Service staff must be able to block a mains breaker in its off position. We want a blocking piece that stays on the rear panel; using a screwdriver is acceptable.

Datum is an M3 threaded hole in the panel's outer face; its screw has a 6 mm washer. Right and up are as seen from outside.

- Handle: pivot 26 mm right, 3.7 mm down and 5 mm behind the face. It is 5.6 mm wide, 4 mm thick and swings from 30° below level (off) to 30° above (on).
- Round boss about the handle: 14 mm across, 1.5 mm proud.
- The 1 mm panel has a level slot, 3.3 mm high, from 3 to 15.4 mm right of the datum.
- An earth screw with an 8.8 mm washer sits 24 mm left and 9.3 mm up.
- A breaker screw sits 26 mm right and 8.3 mm up. Its head is 5.4 mm across and stands 3.3 mm proud, over a 6 mm washer.

The panel is wiped with alcohol and must not shed particles. Yearly need: 1,500.

A tongue that slides over the handle's path and is clamped by the one screw blocks the breaker and stays on the panel. It is laser cut from 1.2 mm stainless 304, formed and tumbled, with no coating to wear off.

- **Travel:** 10 mm. Open, the tip stops 1.5 mm short of the boss. Shut, it covers 4.3 mm of the handle's 5.6 mm width.
- **Height:** the tongue is 10.5 mm wide, and its lower edge lies about 0.2 mm above the handle at off. Shut, its upper edge lies 0.35 mm below the breaker screw's head, so it can't be made wider upward. A rising handle pushes mainly on the lower edge, the strip's stiff direction.
- **Step:** 2 mm outward, which clears the boss by 0.5 mm.
- **Guide:** a 3 mm tab, bent from the metal of the screw slot, runs in the panel's slot. With the screw it keeps the slide from turning, and stops it at the open end.
- **Ear:** the left end is turned out to 7 mm from the panel for the finger.

The part in build123d (millimetres):

```python
"""Lockout slide."""

from build123d import *

T = 1                                       # fold's default, not used here: the slide is SLIDE_T thick; every bend's inside radius is one thickness
SLIDE_W = 10.5
SLIDE_SLOT = 3.3
SLIDE_STEP = 2
SLIDE_T, SLIDE_EAR, SLIDE_JOG, SLIDE_TIP, SLIDE_EAR_H = 1.2, -14.5, (7.6, 9), 17.5, 7
SLIDE_TAB, SLIDE_TAB_W, SLIDE_TAB_L = 3, 3, 2.5  # guide tab, which runs in a slot of the panel
CUT = Mode.SUBTRACT


def about(middle, size):
    return middle - size / 2, middle + size / 2


def block(xs, ys, zs, mode=Mode.ADD):
    with Locations((xs[0], ys[0], zs[0])):
        Box(xs[1] - xs[0], ys[1] - ys[0], zs[1] - zs[0], align=Align.MIN, mode=mode)


def fold(axis, span, path, t=T):
    """Bent sheet over a span along an axis; path is its middle line in the other two coordinates."""
    plane = {"x": Plane.YZ.offset(span[0]), "y": Plane.XZ.offset(-span[1]), "z": Plane.XY.offset(span[0])}[axis]
    with BuildSketch(plane) as section:
        for side in (Side.LEFT, Side.RIGHT):
            with BuildLine():
                Polyline(*path)
                offset(amount=t / 2, side=side, kind=Kind.INTERSECTION)
            make_face()
        for before, corner in zip(path, path[1:-1]):
            for k, radius in ((1, 2 * t), (0, t)):
                fillet(section.vertices().sort_by_distance(Vector(corner))[:k + 1].sort_by_distance(Vector(before))[k], radius)
    extrude(section.sketch, span[1] - span[0], dir=plane.z_dir)


mid, leg, root = SLIDE_T / 2, SLIDE_TAB + SLIDE_T / 2, SLIDE_TAB + 2 * SLIDE_T
with BuildPart() as p:
    fold("y", about(0, SLIDE_W), [(SLIDE_EAR, SLIDE_EAR_H), (SLIDE_EAR, mid), (SLIDE_JOG[0], mid),
                                  (SLIDE_JOG[1], mid + SLIDE_STEP), (SLIDE_TIP, mid + SLIDE_STEP)], SLIDE_T)
    block((SLIDE_EAR - mid, root), about(0, SLIDE_SLOT), (0, SLIDE_EAR_H - 2.5), CUT)
    block((1, root), about(0, SLIDE_TAB_W + 2), (0, SLIDE_T), CUT)
    fold("y", about(0, SLIDE_TAB_W), [(root + mid, mid), (leg, mid), (leg, -SLIDE_TAB_L)], SLIDE_T)

result = p.part
```
